Four of these hold down the lid of a fog box inside a misting robot.

- The box stands on a 2 mm steel shelf and is 180 mm high. A soft gasket on its rim, 8 mm thick when free, must be squeezed to 5.5 mm.
- The posts join shelf and lid, and alone set that squeeze.
- They stand on a rectangle of 220 × 192 mm. The box's long walls run 6 mm inside the post centres, and the lid's edge 10 mm outside them.
- Holes for M5 screws: 5.5 mm in the shelf, 6 mm in the 8 mm thick plastic lid.
- The lid comes off to reach the pump, while the posts stay; cleaning is done through a hand hole in the box's side.
- Pull on each post: about 100 N from the gasket.
- Wet with disinfectant at times.
- 480 a year.

Only the length has to be right: 180 mm of box plus 5.5 mm of squeezed gasket makes 185.5 mm from shelf to lid. Tightening the screws harder cannot crush the gasket further.

The post is 10 mm round aluminium bar, sawn, then faced and tapped at both ends. This diameter leaves 1 mm to the box's wall and gives the plastic lid a ring to sit on around its 6 mm hole. At the threads there are still π/4 × (10² − 5²) = 59 mm² of metal, so 100 N is under 2 MPa.

Each end has M5 thread 14 mm deep, enough for the lid to come off often without wearing it out. Both ends are alike, so the post cannot go in upside down. Anodising protects it from the liquid.

The part in CadQuery (millimetres):

```python
"""Lid post."""

import cadquery as cq

PITCH = {3: 0.5, 4: 0.7, 5: 0.8, 6: 1, 12: 1.5, 16: 1.5, 20: 1.5, 30: 1.5}  # the last four are the fine threads of glands and fittings
TAP_DEPTH = {5: 14, 6: 16}
SHELF_Z = 620
BOX = (260, 180, 180)
LID_GAP = 5.5
FOG_LID_Z = SHELF_Z + BOX[2] + LID_GAP
LID_POST_D = 10
LID_POST_L = FOG_LID_Z - SHELF_Z


def tap_depths(d, depth):
    """Core diameter and drilled depth of a blind tapped hole."""
    return d - PITCH[d], depth + 3 * PITCH[d]


def tapped(d, depth):
    """Blind tapped hole with its core hole and drill point, from the origin up the z axis."""
    core, drilled = tap_depths(d, depth)
    return (
        cq.Workplane("XZ")
        .polyline([
            (0, 0),
            (d / 2, 0),
            (d / 2, depth),
            (core / 2, depth),
            (core / 2, drilled),
            (0, drilled + 0.3 * core),
        ])
        .close()
        .revolve(360, (0, 0), (0, 1))
    )


d = LID_POST_D
length = LID_POST_L
thread = 5

hole = tapped(thread, TAP_DEPTH[thread])

result = (
    cq.Workplane("XY")
    .circle(d / 2)
    .extrude(length)
    .edges("%CIRCLE")
    .chamfer(0.5)
    .cut(hole)
    .cut(hole.mirror("XY").translate((0, 0, length)))
)
```
